A toy's head of 0.40 kg turns 30° each way on a vertical spindle, and this part carries it through packed shocks of 25 g, 50,000 a year; heights are from the table, plan positions from the spindle, y forward. The spindle's journals are 13.8 above and 13.0 below, its 20 mm thrust collar runs at height 178 with the head's centre of mass about 60 higher, and the hub of its toothed sector, which spans 43° to each side of +x, begins at 142. Around it are the globe's foot, 161.6 across inside, with a flange to hold down at 151.3 and an 11.6 notch in front for a 7.6 microphone at 160.5; collar seats at 139 under (±40, 58) and (±56, −46); gearbox seats at 140.6 under (39.5, −17.5) and (27.5, 29); and three light gates screwed at 142.7, 43.8 out, at 150°, 180° and 210° from +x.

The head's sway decides the shape. A bearing only as long as the plate is thick would let it nod, so a sleeve runs from height 142.3 up to 178. Its two lands span 35 mm, and 0.2 mm of play gives 0.2 / 35 = 0.3°. The upper land is larger, so the spindle's lower end passes it freely.

At 25 g the head pulls with 98 N, 83 mm above the plate. That is 8.1 N·m, or at most 16 MPa at the sleeve's root, which ABS bears. Eight ribs, 9.4 mm deep, spread it from the sleeve, four of them to the screw bosses.

The plate is 2.2 mm thick, and its rim presses on the globe's flange. Posts for gearbox and light gates hang below, with a notched wall to square up each gate. Two stops catch the sector about 3° past its range. A hood at the front holds the microphone behind a 3 mm hole. All of it is one moulding.

The model, in build123d:

```python
"""Deck."""

import math
from build123d import *

DRAFT, BORE_DRAFT, LAND = 0.7, 0.55, 2.8  # a seat no deeper than LAND goes without draft
BIG, SMALL = 3.0, 2.6  # tapping screws in housings and in mechanisms
PILOT = {BIG: 2.4, SMALL: 2.05}
BOSS = {BIG: 6.0, SMALL: 5.2}
LEAD_IN, PILOT_PLAY = 0.4, 0.08  # chamfer at the mouth of a seat; play of a dowel or spigot
STUB_ROOM = 0.7
GLOBE_WALL = 2.5
FOOT_HALF, FOOT_Z, FOOT_WIDEST_Y = 83.3, 149.5, 23
FLANGE_THICK = 1.8
COLLAR_FULL = 2.9
DECK_Z, DECK_THICK, DECK_GAP = 155, 2.2, 0.3
DECK_SCREWS, DECK_BOSS_Z = [(40, 58), (-40, 58), (56, -46), (-56, -46)], 139
DECK_RIB = (1.4, 9.4)
DECK_FLAT_Y = GLOBE_WALL + STUB_ROOM - FOOT_HALF
HOOD_WIDE = 11
HOOD_Y = (67.5, 82.6)
MIC_Z = 160.5
MIC_D = 7.6
SOUND_HOLE = 3
SOUND_RIM = 0.6
HEAD_RANGE = 30
SPINDLE_D = 13
JOURNAL_D = 13.8
THRUST_Z = 178
SLEEVE_Z, SLEEVE_D, RUN = 142.3, 18.6, 0.2  # the greased sleeve reaches from under the deck up into the neck
MODULE = 0.5
PINION = 14
WHEEL = 42
SECTOR = 96
CENTRES = MODULE * (PINION + WHEEL) / 2
SECTOR_CENTRES = MODULE * (PINION + SECTOR) / 2
OUTPUT_W = (19.5, 22.7)
COVER_W = 25
MOUNT_EARS = [(26, -17.5), (14, 29)]
NECK_BOX_Z = 115.6
SECTOR_Z = NECK_BOX_Z + OUTPUT_W[0]
STOP_R = 19
STOP_ANGLE = 75.5
GATE_R, GATE_HALF, GATE_HOLE, GATE_WIDE = 30, 6, 13.8, 6
CUT = Mode.SUBTRACT
ALONG_Y = Plane((0, 0, 0), x_dir=(0, 0, 1), z_dir=(0, 1, 0))  # takes (z, x)
NECK_BOX = Pos(SECTOR_CENTRES - CENTRES, 0, NECK_BOX_Z)


def polar(r, angle):
    return r * math.cos(math.radians(angle)), r * math.sin(math.radians(angle))


def spot(place, *point):
    """Where a point of a placed piece lies."""
    return tuple((place * Pos(*point)).position)


def peg(at, d, root, tip, on=Plane.XY, taper=DRAFT):
    """A round post or core pin, d across at its tip and wider toward its root."""
    plane = Plane(on.from_local_coords((*at, root)), x_dir=on.x_dir, z_dir=on.z_dir * math.copysign(1, tip - root))
    long = abs(tip - root)
    return Solid.make_cone(d / 2 + long * math.tan(math.radians(taper)), d / 2, long, plane) if taper else Solid.make_cylinder(d / 2, long, plane)


def brick(xs, ys, root, tip, on=Plane.XY, taper=DRAFT):
    """A rib or pocket, xs by ys at its tip and wider toward its root."""
    (x0, x1), (y0, y1), long = sorted(xs), sorted(ys), abs(tip - root)
    grow = long * math.tan(math.radians(taper))
    low, high = (grow, 0) if tip > root else (0, grow)
    corner = Plane((x0 - low, y1 + low, min(root, tip)), x_dir=(1, 0, 0), z_dir=(0, -1, 0))
    wedge = Solid.make_wedge(x1 - x0 + 2 * low, long, y1 - y0 + 2 * low, low - high, low - high, x1 - x0 + low + high, y1 - y0 + low + high, corner)
    return on.location * wedge


def posts(places, d, root, tip, on=Plane.XY, taper=DRAFT, mode=Mode.ADD):
    add([peg(at, d, root, tip, on, taper) for at in places], mode=mode)


def holes(places, d, start, end, on=Plane.XY):
    posts(places, d, start, end, on, 0, CUT)


def bores(places, d, mouth, end, on=Plane.XY):
    """Cored holes, d across at the mouth and narrower toward the end."""
    posts(places, d - 2 * lean(abs(end - mouth), BORE_DRAFT), mouth, end, on, BORE_DRAFT, CUT)


def rib(xs, ys, root, tip, on=Plane.XY, taper=DRAFT, mode=Mode.ADD):
    add(brick(xs, ys, root, tip, on, taper), mode=mode)


def lead_ins(places, d, face, toward, on=Plane.XY, size=LEAD_IN):
    """Chamfers the mouths of holes that run from a face toward a depth."""
    posts(places, d - 0.1, face, face + math.copysign(size + 0.05, toward - face), on, 45, CUT)


def pilots(places, screw, face, end, on=Plane.XY, d=None):
    """Pilot holes for tapping screws, with a lead-in."""
    d = d or PILOT[screw]
    bores(places, d, face, end, on)
    lead_ins(places, d, face, end, on)


def ring(points, parts=8):
    """A smooth closed outline through the points, in equal parts."""
    p, step = [Vector(q) for q in points], len(points) // parts
    at = lambda k: p[k % len(p)]
    way = lambda k: ((at(k + 1) - at(k - 1)) * 8 - at(k + 2) + at(k - 2)) / 12
    return Wire([Edge.make_spline([at(k + j) for j in range(step + 1)], [way(k), way(k + step)], parameters=list(range(step + 1)), scale=False) for k in range(0, len(p), step)])


def skin(*bands):
    """A solid whose side is lofted band by band through closed outlines; the first and the last outline are flat."""
    faces = [face for band in bands for face in Shell.make_loft(band, ruled=len(band) == 2).faces()]
    solid = Solid(Shell(faces + [Face(bands[0][0]), Face(bands[-1][-1])]))
    return solid.fix()


def squircle(half, front, rear, full, count=56):
    """A rounded square in plan. full: 2 is an ellipse; a pair if front and rear differ."""
    points = []
    for k in range(count):
        c, s = polar(1, 360 * k / count + 90)
        n = full[s < 0] if isinstance(full, tuple) else full
        r = (abs(c / half) ** n + abs(s / (front if s > 0 else rear)) ** n) ** (-1 / n)
        points.append((r * c, r * s))
    return points


def level(points, z):
    return ring([(x, y, z) for x, y in points])


def lean(height, angle=DRAFT):
    return height * math.tan(math.radians(angle))


def foot_plan(inset):
    """The globe's foot follows the collar, and is widest at the seam so that each half leaves its mould."""
    half = FOOT_HALF - inset
    widest = half * (1 - (FOOT_WIDEST_Y / half) ** COLLAR_FULL) ** (1 / COLLAR_FULL)
    return [(math.copysign(min(abs(x), widest - 0.02 * abs(y - FOOT_WIDEST_Y)), x), y) for x, y in squircle(half, half, half, COLLAR_FULL, 72)]


def hood(inset):
    """The microphone's hood at the front of the deck, or with an inset the room inside it."""
    r, root = HOOD_WIDE / 2 - inset, FOOT_Z + FLANGE_THICK - inset
    with BuildPart() as arch:
        with BuildSketch(Plane.XZ.offset(-HOOD_Y[0] - inset + 1)):
            with Locations((0, MIC_Z)):
                Circle(r)
            Polygon((-r - 0.15, root), (r + 0.15, root), (r, MIC_Z), (-r, MIC_Z), align=None)
        extrude(amount=-(HOOD_Y[1] - HOOD_Y[0] + 2))
        rib((-10, 10), (HOOD_Y[0] + inset + 0.2, HOOD_Y[1] - inset - 0.2), root - 1, MIC_Z + 8, mode=Mode.INTERSECT)
    return arch.part


NECK_GATES = [Rot(0, 0, 180 + a) * Pos(GATE_R, 0, NECK_BOX_Z + sum(OUTPUT_W) / 2) for a in (-HEAD_RANGE, 0, HEAD_RANGE)]


def gate_cradle(place, root_z):
    """A cross wall whose notch takes the back of a light gate and keeps it from swinging about its screw"""
    on, half = Plane(place), (GATE_WIDE + PILOT_PLAY) / 2
    wall = brick((1.3, 2.7), (-half - 3.5, half + 3.5), abs(root_z - place.position.Z), GATE_HALF - 2, on)
    return wall - brick((0, 4), (-half, half), GATE_HALF - 2.1, GATE_HALF, on, 2)


under, inset = DECK_Z - DECK_THICK, GLOBE_WALL + DECK_GAP
rim = FOOT_Z + FLANGE_THICK
with BuildPart() as part:
    add(skin([level(foot_plan(inset), rim), level(foot_plan(inset + 0.15), DECK_Z)]))
    add(skin([level(foot_plan(inset + 2), rim), level(foot_plan(inset + 2.1), under)]), mode=CUT)
    rib((-FOOT_HALF, FOOT_HALF), (-FOOT_HALF, DECK_FLAT_Y), DECK_Z, rim, mode=CUT)  # flat for the stub of the gate
    add(hood(0))
    add(hood((HOOD_WIDE - MIC_D) / 2), mode=CUT)
    holes([(MIC_Z, 0)], SOUND_HOLE, HOOD_Y[1] - 3, HOOD_Y[1] + 1, ALONG_Y)
    lead_ins([(MIC_Z, 0)], SOUND_HOLE, HOOD_Y[1], HOOD_Y[0], ALONG_Y, SOUND_RIM)
    posts([(0, 0)], SLEEVE_D, DECK_Z, THRUST_Z)  # bearing of the spindle
    posts([(0, 0)], SLEEVE_D, under, SLEEVE_Z)
    for x, y in DECK_SCREWS + [polar(62, a) for a in range(0, 360, 90)]:  # ribs from the bearing outward
        rib((SLEEVE_D / 2 - 1, math.hypot(x, y)), (-DECK_RIB[0] / 2, DECK_RIB[0] / 2), under, under - DECK_RIB[1], Plane((0, 0, 0), x_dir=(x, y, 0), z_dir=(0, 0, 1)))
    with BuildSketch(Plane.XZ):  # two lands, the upper one larger
        low, high = (SPINDLE_D + RUN) / 2, (JOURNAL_D + RUN) / 2
        Polygon((0, SLEEVE_Z), (low, SLEEVE_Z), (low, SLEEVE_Z + LAND), (high, THRUST_Z - LAND - 0.4), (high, THRUST_Z - 0.4), (high + 0.4, THRUST_Z), (0, THRUST_Z), align=None)
    revolve(axis=Axis.Z, mode=CUT)
    for side in (-1, 1):  # stops of the sector, 3 degrees past each end of its range
        rib((STOP_R - 1, STOP_R + 1), (0, side * 7), under, SECTOR_Z, Plane.XY.rotated((0, 0, side * STOP_ANGLE)))
    posts(DECK_SCREWS, BOSS[BIG], under, DECK_BOSS_Z)
    pilots(DECK_SCREWS, BIG, DECK_BOSS_Z, under)
    mounts = [spot(NECK_BOX, *ear)[:2] for ear in MOUNT_EARS]
    posts(mounts, BOSS[SMALL], under, NECK_BOX_Z + COVER_W)
    pilots(mounts, SMALL, NECK_BOX_Z + COVER_W, under)
    gates = [spot(gate, GATE_HOLE, 0, GATE_HALF) for gate in NECK_GATES]
    posts([g[:2] for g in gates], BOSS[SMALL], under, gates[0][2])
    pilots([g[:2] for g in gates], SMALL, gates[0][2], under)
    add([gate_cradle(gate, under) for gate in NECK_GATES])

result = part.part
```
